Background: a quadcopter's four arms are held in split clamps on a lower plate. The deck closes this frame from above and carries the electronics.
- Datum: aircraft's centre. Arms at 45, 135, 225 and 315 degrees, with clamps at radii 66 and 122, each 9 long.
- Each clamp's top offers two M4 threads, 14 either side of the arm's axis.
- The clamp bolts' heads lie under the deck, 22.5 either side of the axis, and a key screw lies on the axis at radius 66. All must be reached with a hex key without lifting the deck.
- Four arm connectors within 35 of the centre are pulled out upwards by hand.
- Four M3 posts at (±18, ±57).
- Cables go down near the sides and ends.
- Room: 231 x 293 between the shell's walls, with 45 degree corners 133 from the centre. Beyond these the front and rear ends narrow from 145 to 129 wide.
- A landing brings 160 N m into one arm's clamps; the lower plate is 46 below, middle to middle.
- 120 a year.

With the lower plate 46 mm away, the landing's 160 N m becomes 160 / 0.046 = 3.5 kN in the deck's own plane. Four M4 screws per arm share it, 870 N each. On 2 mm of sheet that bears with about 110 MPa, which 6061-T6 stands. So the deck is a flat laser-cut plate, anodised, 222 x 284 mm.

Hands and keys settle the openings. A 100 mm hole in the middle lets the arm connectors out. Above every clamp bolt and key screw is a 4.5 mm hole: a key passes, and the head stays covered.

Between the two clamps of each arm the deck holds nothing, so a 38 mm hole takes out weight there. It stays clear of both clamps. Eight 16 mm holes, at (±96, ±42) and (±48, ±122), take rubber grommets for the cables. The large flat areas left at the front, rear and sides carry the electronics.

The part in CadQuery (millimetres):

```python
"""Deck."""

import math
import cadquery as cq

ARM_ANGLES = (45, 135, 225, 315)
CLEAR = {3: 3.4, 4: 4.5, 5: 5.5}  # clearance holes
SIDES = (1, -1)
PLATE_T = 2
CLAMP_BOLT = 22.5
CLAMP_STATIONS = (66, 122)
DECK_SCREW = 14
TUB, TUB_CORNER = ((115, 73), (72, 116), (64, 146)), 10  # a quarter of the lower shell's floor
DECK_INSET = 4
DECK_OPENING = 100
CONTROLLER_POST = (18, 57)
SIDE_WAY, END_WAY, WAY_D = (96, 42), (48, 122), 16  # cable ways through the deck


def polar(r, angle):
    return r * math.cos(math.radians(angle)), r * math.sin(math.radians(angle))


def turned_by(point, angle):
    x, y = point
    c, s = polar(1, angle)
    return x * c - y * s, x * s + y * c


def four_ways(x, y):
    return [(sx * x, sy * y) for sx in SIDES for sy in SIDES]


def on_circle(d, angles=ARM_ANGLES):
    return [polar(d / 2, a) for a in angles]


def mirrored_outline(half):
    return [*half, *[(-x, y) for x, y in reversed(half) if x]]


def at_clamps(offset, stations=CLAMP_STATIONS):
    """A pair of places at each root clamp, arm by arm."""
    return [turned_by((r, s * offset), a) for a in ARM_ANGLES for r in stations for s in SIDES]


def tub_plan(inset=0.0):
    outline = mirrored_outline([*[(x, -y) for x, y in reversed(TUB)], *TUB])
    plan = cq.Wire.makePolygon([cq.Vector(x, y, 0) for x, y in outline], close=True)
    plan = plan.fillet2D(TUB_CORNER, plan.Vertices())
    return plan.offset2D(-inset, "arc")[0] if inset else plan


deck = (
    cq.Workplane("XY")
    .add(tub_plan(DECK_INSET))
    .toPending()
    .extrude(PLATE_T)
    .faces(">Z")
    .workplane(origin=(0, 0, 0))
    .hole(DECK_OPENING)
    .pushPoints(at_clamps(DECK_SCREW))
    .hole(CLEAR[4])
    .pushPoints([*at_clamps(CLAMP_BOLT), *on_circle(2 * CLAMP_STATIONS[0])])  # a key frees one arm through these
    .hole(CLEAR[4])
    .pushPoints(four_ways(*CONTROLLER_POST))
    .hole(CLEAR[3])
    .pushPoints(on_circle(sum(CLAMP_STATIONS)))
    .hole(2 * 19)
    .pushPoints([*four_ways(*SIDE_WAY), *four_ways(*END_WAY)])
    .hole(WAY_D)
)

result = deck
```
